This shaft carries the rotor of a small flat motor in an exoskeleton's joint. It drives a belt at one end and is held by a brake at the other, and an encoder reads its angle.

Datum: the belt-side face of the front bearing, positive toward the brake.

- Bearings 8 x 16 x 5 from 0 to 5 and from 20 to 25 mm; inner rings 10.6 mm outside.
- Rotor ring: bore 33 mm, from 6.5 to 18.5 mm, bonded.
- Pulley: D-shaped 8 mm bore, flat 3.4 mm from the axis, from -12.5 to -1.5 mm.
- Brake disc: the same D bore, from 26.6 to 33.5 mm.
- Encoder chip at -13.8 mm. It reads a 4 x 2 mm magnet on the shaft's end, whose field must not be drawn off.
- 1.4 N m peak, 4,000 rpm, 180 N at the pulley's middle.
- 240 a year, indoors.

The magnet decides the material. An ordinary steel shaft would draw off its field, so this one is stainless 316, which is practically non-magnetic.

One piece, 46.5 mm long, is turned from both ends in collets; the flats are milled afterwards.

- Both journals are 8.004 mm, a light press fit in the bearings. Shoulders of 10 mm diameter stand against the inner rings.
- The rotor sits on a solid 32.97 mm hub, which leaves 0.03 mm for adhesive. A 35 mm collar, 1 mm thick, sets its place.
- The flats lie 3.4 mm from the axis and take the torque of pulley and brake.
- The magnet's seat is 4.1 mm across and 2 mm deep, so the magnet ends flush, 1.3 mm from the chip.

The pulley overhangs the front bearing's middle by 9.5 mm: 180 N gives 1.7 N m, or 34 MPa in the 8 mm journal. The softer steel is strong enough.

The model, in build123d:

```python
"""Motor shaft. z points toward the brake; the brief's datum, the front bearing's belt-side face, lies at z = -13."""

from functools import cache
from math import radians, tan
from build123d import *

ADD = Mode.ADD
CUT = Mode.SUBTRACT
DRILL_POINT = 140
LEAD_IN = 0.4
BOSS = 13.5
PULLEY_Z = (-25.5, -14.5)
STATOR_Z = -5.5
ROTOR_BORE = 33
BALL_ID = 8
BALL_W = 5
JOURNAL_R = BALL_ID / 2 + 0.002
MOTOR_BEARINGS = (-13, 7)
MAGNET_SEAT = (4.1, 2)
FLAT_AT = BALL_ID / 2 - 0.6


def poly(*points):
    face = Face(Wire.make_polygon([(x, y, 0) for x, y in points]))
    return Sketch([face if face.normal_at().Z > 0 else Face(Wire.make_polygon([(x, y, 0) for x, y in points[::-1]]))])


def contour(*points):
    """A closed outline. A point given as (x, y, "arc") is the middle of an arc between its neighbours."""
    edges, points = [], [*points, points[0]]
    for k, (a, b) in enumerate(zip(points, points[1:])):
        if len(b) == 3:
            edges.append(Edge.make_three_point_arc(a, b[:2], points[k + 2]))
        elif len(a) == 2:
            edges.append(Edge.make_line(a, b))
    face = Face(Wire(edges))
    return Sketch([face]) if face.normal_at().Z > 0 else contour(*points[:0:-1])


def rounded(sketch, radius, where=lambda corner: True):
    face = sketch.faces()[0]
    return Sketch([face.fillet_2d(radius, [v for v in face.vertices() if where(v)])])


def rect(x0, x1, y0, y1, radius=0):
    plain = poly((x0, y0), (x1, y0), (x1, y1), (x0, y1))
    return rounded(plain, radius) if radius else plain


def layer(sketch, z0, z1, mode=ADD, on=Plane.XY):
    extrude(on.offset(z0) * sketch, amount=z1 - z0, dir=on.z_dir, mode=mode)


def turned(profile, mode=ADD):
    """A (radius, z) profile revolved about z."""
    revolve(Plane.XZ * contour(*profile), axis=Axis.Z, mode=mode)


def above(z, points, on=Plane.XY):
    return [on.location * Pos(x, y, z) for x, y in points]


def below(z, points, on=Plane.XY):
    return [spot * Rot(180, 0, 0) for spot in above(z, points, on)]


def bored(spots, profile):
    """Holes with that (radius, depth) profile. A spot's z points out of the material."""
    tool = Solid.revolve(Face(Wire.make_polygon([(0, 0, 0), *((r, 0, -depth) for r, depth in profile)])), 360, Axis.Z)
    with Locations(*spots):
        add(tool, mode=CUT)


def drilled(spots, d, depth, point=False, angle=DRILL_POINT):
    bored(spots, [(d / 2, 0), (d / 2, depth), (0, depth + point * d / 2 / tan(radians(angle / 2)))])


MOTOR_SHAFT = [(JOURNAL_R, PULLEY_Z[0]), (JOURNAL_R, MOTOR_BEARINGS[0] + BALL_W), (5, MOTOR_BEARINGS[0] + BALL_W), (5, STATOR_Z - 2), (17.5, STATOR_Z - 2), (17.5, STATOR_Z - 1),
               (ROTOR_BORE / 2 - 0.015, STATOR_Z - 1), (ROTOR_BORE / 2 - 0.015, 4), (5, 4), (5, MOTOR_BEARINGS[1]), (JOURNAL_R, MOTOR_BEARINGS[1]), (JOURNAL_R, 21)]
MOTOR_FLATS = [PULLEY_Z, (BOSS, 21)]


def shaft_body(profile):
    (r0, z0), *middle, (r1, z1) = profile
    turned([(0, z0), (r0 - LEAD_IN, z0), (r0, z0 + LEAD_IN), *middle, (r1, z1 - LEAD_IN), (r1 - LEAD_IN, z1), (0, z1)])


@cache
def make_motor_shaft():
    with BuildPart() as shaft:
        shaft_body(MOTOR_SHAFT)
        for span in MOTOR_FLATS:
            layer(rect(-5, 5, FLAT_AT, 5), *span, CUT)
        drilled(below(PULLEY_Z[0], [(0, 0)]), *MAGNET_SEAT)  # seat of the encoder's magnet
    return shaft.part


result = make_motor_shaft()
```
